In a micro servo, this gear takes the motor's speed down and passes it on to the next wheel. Heights are from the metal deck it stands on, in mm.

- It runs free on a hardened pin, 1.198 across. Another gear stands on it at z 2.6.
- Input: a 9-tooth pinion, module 0.18, shift 0.5, tip 2.1, axis 5.31 from the pin, z -0.3 to 1.4. Reduction 5.56.
- Output: a 45-tooth wheel, module 0.2, tip 9.36, axis 5.7 from the pin on the opposite side, z 1.35 to 2.35. Reduction 4.09.
- On that second axis stands a 2.0 shaft collar, with a 4.0 flange below z 0.05.
- Pressure angle 20 degrees throughout.
- 0.011 N m at stall, 5,220 rpm, greased.
- 100,000 a year.

The two reductions fix a 50-tooth wheel and an 11-tooth pinion. The pinion stands directly on the wheel, which leaves a hob no run-out, so both are metal injection moulded in one piece. The steel is 16MnCr5, case hardened to 60 HRC, because the bore runs on a hard pin and the small pinion turns fast.

The wheel's tip diameter is 9.18 mm. That passes the 2.0 mm collar with 5.7 - 4.59 - 1.0 = 0.11 mm to spare. Its 0.8 mm face starts at z 0.3, clear of the flange. The pinion runs from z 1.1 to 2.5, past both faces of its mate, and is shifted outward by 0.65 for thicker roots. It carries 10.6 / 1.12 = 9.5 N.

Small thrust faces, 1.9 mm across, keep the rubbing close to the pin. The wheel is cored 0.3 mm deep from below, which evens out the section for sintering. The 1.21 mm bore leaves 0.012 mm of play. Sintering alone does not hold that, so the bore is sized to H6 before hardening.

CAD program (CadQuery, mm):

```python
"""First gear."""

import cadquery as cq
from math import acos, cos, pi, radians, sin, tan

LEAD_IN = 0.2
PIN_CENTRES, MOTOR_CENTRES = 5.7, 5.31  # output to gear pin, gear pin to motor
STAGES = {
    1: dict(pinion=9, wheel=50, module=0.18, centres=MOTOR_CENTRES, shift=0.5, tips=(2.1, 9.18), face=0.8, backlash=0.04),
    2: dict(pinion=11, wheel=45, module=0.2, centres=PIN_CENTRES, shift=0.65, tips=(2.78, 9.36), face=1.0, backlash=0.03),
    3: dict(pinion=12, wheel=44, module=0.2, centres=PIN_CENTRES, shift=0.65, tips=(2.98, 9.14), face=1.8, backlash=0.01),
    4: dict(pinion=9, wheel=28, module=0.3, centres=PIN_CENTRES, shift=0.55, tips=(3.54, 9.0), face=3.8, backlash=0.01),
}
PRESSURE_ANGLE = 20
DECK_Z, CEILING_Z = 15.8, 24.7
WHEEL_Z = {1: 16.1, 2: 17.15, 3: 18.5, 4: 20.7}  # undersides
END_PLAY = 0.1
PIN_BORE, AXLE_BORE = 1.21, 1.41  # bores that run on the gear pin and on the inner shaft
NOSE_D, NOSE_H, BREAK = 1.9, 0.1, 0.1  # thrust faces of the compound gears
GEAR_Z = {
    1: (DECK_Z, WHEEL_Z[3] - NOSE_H),
    2: (WHEEL_Z[2] - NOSE_H, WHEEL_Z[4] - END_PLAY),
    3: (WHEEL_Z[3] - NOSE_H, CEILING_Z - END_PLAY),
}
GEAR_BORE = {1: PIN_BORE, 2: AXLE_BORE, 3: PIN_BORE}
CORE_HUB_D, CORE_DRAFT = 2.8, 2  # the wheels are cored from below, between hub and rim
CORES = {1: (7.4, 0.3), 2: (7.4, 0.5), 3: (7.0, 1.0), 4: (5.6, 2.7)}  # diameter and depth


def polar(radius, angle):
    return radius * cos(angle), radius * sin(angle)


def involute(angle):
    return tan(angle) - angle


def toothed(teeth, module, shift, tip_d, reach_r, thinning=0.0):
    """An involute spur outline, with one tooth centred on +x. The flanks run down to reach_r, as far as the mate's tips come, or to the base circle if that is larger, and meet in a full round."""
    pitch_r, tip_r, alpha = module * teeth / 2, tip_d / 2, radians(PRESSURE_ANGLE)
    base_r, step = pitch_r * cos(alpha), 2 * pi / teeth
    thickness = module * (pi / 2 + 2 * shift * tan(alpha)) - thinning

    def roll(r):
        return acos(base_r / r)

    def half_angle(r):
        return thickness / (2 * pitch_r) + involute(alpha) - involute(roll(r))

    foot_r = max(base_r, reach_r)
    flank = [foot_r + (tip_r - foot_r) * share for share in (0, 0.12, 0.35, 0.65, 1)]
    foot = half_angle(foot_r)
    gap = step / 2 - foot
    # the bottom of the round that leaves the flank along its tangent
    root_r = foot_r * (cos(gap) - sin(gap) * tan((pi / 2 - gap - roll(foot_r)) / 2))

    outline = cq.Workplane("XY").moveTo(*polar(foot_r, -foot))
    for k in range(teeth):
        at = k * step
        rising = [polar(r, at - half_angle(r)) for r in flank]
        falling = [polar(r, at + half_angle(r)) for r in flank]
        outline = (
            outline.threePointArc(rising[1], rising[2])
            .threePointArc(rising[3], rising[4])
            .threePointArc(polar(tip_r, at), falling[4])
            .threePointArc(falling[3], falling[2])
            .threePointArc(falling[1], falling[0])
            .threePointArc(polar(root_r, at + step / 2), polar(foot_r, at + step - foot))
        )
    return outline.close()


def wheel_outline(n):
    """Its profile shift is what the centre distance leaves after the pinion's."""
    stage, alpha = STAGES[n], radians(PRESSURE_ANGLE)
    teeth, (pinion_d, wheel_d) = stage["pinion"] + stage["wheel"], stage["tips"]
    working = acos(stage["module"] * teeth / 2 * cos(alpha) / stage["centres"])
    shift = teeth * (involute(working) - involute(alpha)) / (2 * tan(alpha)) - stage["shift"]
    return toothed(stage["wheel"], stage["module"], shift, wheel_d, stage["centres"] - pinion_d / 2, stage["backlash"])


def pinion_outline(n):
    stage = STAGES[n]
    pinion_d, wheel_d = stage["tips"]
    return toothed(stage["pinion"], stage["module"], stage["shift"], pinion_d, stage["centres"] - wheel_d / 2)


def coring(n):
    """The ring that is cored out of the underside of stage n's wheel."""
    diameter, depth = CORES[n]
    lean = depth * tan(radians(CORE_DRAFT))
    return (
        cq.Workplane("XZ")
        .polyline([(CORE_HUB_D / 2, 0), (diameter / 2, 0), (diameter / 2 - lean, depth), (CORE_HUB_D / 2 + lean, depth)])
        .close()
        .revolve(360, (0, 0, 0), (0, 1, 0))
        .edges(">Z")
        .fillet(LEAD_IN)
    )


n = 1

foot, top = GEAR_Z[n]
wheel_z, face, bore_r = WHEEL_Z[n] - foot, STAGES[n]["face"], GEAR_BORE[n] / 2

wheel = (
    wheel_outline(n)
    .extrude(face)
    .rotate((0, 0, 0), (0, 0, 1), 180 / STAGES[n]["wheel"])
    .translate((0, 0, wheel_z))
)
pinion = (
    pinion_outline(n + 1)
    .extrude(top - NOSE_H - WHEEL_Z[n] - face)
    .translate((0, 0, wheel_z + face))
)

result = (
    cq.Workplane("XY")
    .circle(NOSE_D / 2)
    .extrude(top - foot)
    .union(wheel)
    .union(pinion)
    .cut(coring(n).translate((0, 0, wheel_z)))
    .faces("<Z")
    .workplane(origin=(0, 0, 0))
    .hole(2 * bore_r)
    .faces("<Z")
    .edges(cq.selectors.RadiusNthSelector(0))
    .chamfer(BREAK)
)
```
